Fixed half of an outer-rotor propeller motor; eight to an aircraft, 1,600 a year. Everything is measured from the motor's axis and from the flat seat below it (z = 0), mm.
- Two 6902 bearings (15 × 28 × 7) at z = 5 to 12 and 31 to 38. Their outer rings must slide in by hand. A wave washer, 27 across and 1 high when fitted, presses the upper ring upward.
- The rotor pulls up with 245 N on the lower bearing and tilts with up to 22 N m.
- Stator: bore 36.05, hub 22 tall standing at z = 11, glued. Its windings come down to z = 10.
- The turning bell's rim is at z = 9, 127 across inside and 130 outside.
- Seat: a centring boss 27.9 across and 1.5 high, and M4 screws from below at (±30, ±32.5).
- A phase plug, 26 × 11 with its long side along y, passes at x = −43.
- Cooling air must get in, and spray must run out.

Both bearings have to line up, so their seats belong in one turned part, in 6061. A tower 36 mm across and 38 mm tall holds them. The seats are 28.01 mm, a sliding fit, and the bore between them is 25 mm.

That leaves a shoulder over the lower bearing, which takes the 245 N, and one under the upper bearing for the wave washer. The tilting moment gives at most 22,000 / 2,900 = 7.6 MPa in the tower. A step 42 mm across at z = 11 carries the stator. The lower seat's mouth also fits the centring boss.

The disc is 120 mm across and 8 mm thick, which leaves 2 mm under the windings and 1 mm under the bell's rim. It is pocketed to a 1.2 mm floor between four 9 mm spokes, which run to the M4 threads.

Round the rim, 36 slots, 4.5 mm wide, go right down to the floor, so the air's way in also drains it.

The model, in CadQuery:

```python
"""Motor base."""

import math
import cadquery as cq

LEAD_IN = 0.5
MOTOR_SCREWS = [(i * 30, j * 32.5) for i in (-1, 1) for j in (-1, 1)]
PHASE_X = -43
PHASE_PLUG = (26, 11)
BASE_D, BASE_T, BASE_FLOOR, BASE_RIM, BASE_SPOKE, BASE_VENTS, BASE_VENT = 120, 8, 1.2, 4, 9, 36, 4.5
TOWER_D, TOWER_H, TOWER_STEP, TOWER_BORE, POCKET_ROUND = 36, 38, (42, 11), 25, 4.5
BEARING_D = 28
BEARING_W = 7
LOWER_BEARING = 5
UPPER_BEARING = TOWER_H - BEARING_W
BEARING_SEAT = BEARING_D + 0.01
PRELOAD = (27, 21, 1)


def sectors(inner, outer, angles, rib, corner, height):
    """The pockets between ribs that run out at the angles."""
    pockets = cq.Workplane("XY").circle(outer / 2).circle(inner / 2).extrude(height)
    for angle in angles:
        spoke = cq.Workplane("XY").box(outer, rib, height, centered=(False, True, False))
        pockets = pockets.cut(spoke.rotate((0, 0, 0), (0, 0, 1), angle))
    return pockets.faces("#Z").edges("|Z").fillet(corner)


def base_pockets():
    angles = [math.degrees(math.atan2(y, x)) for x, y in MOTOR_SCREWS]
    pockets = sectors(TOWER_STEP[0] + 2, BASE_D - 2 * BASE_RIM, angles, BASE_SPOKE, POCKET_ROUND, BASE_T - BASE_FLOOR)
    return pockets.translate((0, 0, BASE_FLOOR))


BASE_OUTSIDE = [(TOWER_D / 2 - LEAD_IN, TOWER_H), (TOWER_D / 2, TOWER_H - LEAD_IN), (TOWER_D / 2, TOWER_STEP[1]), (TOWER_STEP[0] / 2, TOWER_STEP[1]), (TOWER_STEP[0] / 2, BASE_T), (BASE_D / 2, BASE_T), (BASE_D / 2, 0)]
UPPER_SEAT = [(BEARING_D / 2 + LEAD_IN, TOWER_H), (BEARING_SEAT / 2, TOWER_H - LEAD_IN), (BEARING_SEAT / 2, UPPER_BEARING - PRELOAD[2]), (TOWER_BORE / 2, UPPER_BEARING - PRELOAD[2])]
LOWER_SEAT = [(BEARING_D / 2 + LEAD_IN, 0), (BEARING_SEAT / 2, LEAD_IN), (BEARING_SEAT / 2, LOWER_BEARING + BEARING_W), (TOWER_BORE / 2, LOWER_BEARING + BEARING_W)]
BASE_VENT_R = BASE_D / 2 - BASE_RIM - 1


def make_motor_base():
    """A disc whose vents also drain it, with the tower that holds both bearings and the stator."""
    base = (
        cq.Workplane("XZ")
        .polyline([*BASE_OUTSIDE, *LOWER_SEAT, *UPPER_SEAT[::-1]])
        .close()
        .revolve(360, (0, 0, 0), (0, 1, 0))
        .cut(base_pockets())
    )
    vents = (
        cq.Workplane("XY", origin=(0, 0, BASE_FLOOR))
        .polarArray(BASE_VENT_R + 5, 0, 360, BASE_VENTS)
        .slot2D(10 + BASE_VENT, BASE_VENT)
        .extrude(BASE_T - BASE_FLOOR)
    )
    screws = cq.Workplane("XY").pushPoints(MOTOR_SCREWS).circle(4 / 2).extrude(BASE_T)
    # The slot for the phase plug.
    phase_way = cq.Workplane("XY").center(PHASE_X, 0).slot2D(*PHASE_PLUG, 90).extrude(BASE_T)
    return base.cut(vents).cut(screws).cut(phase_way)


result = make_motor_base()
```
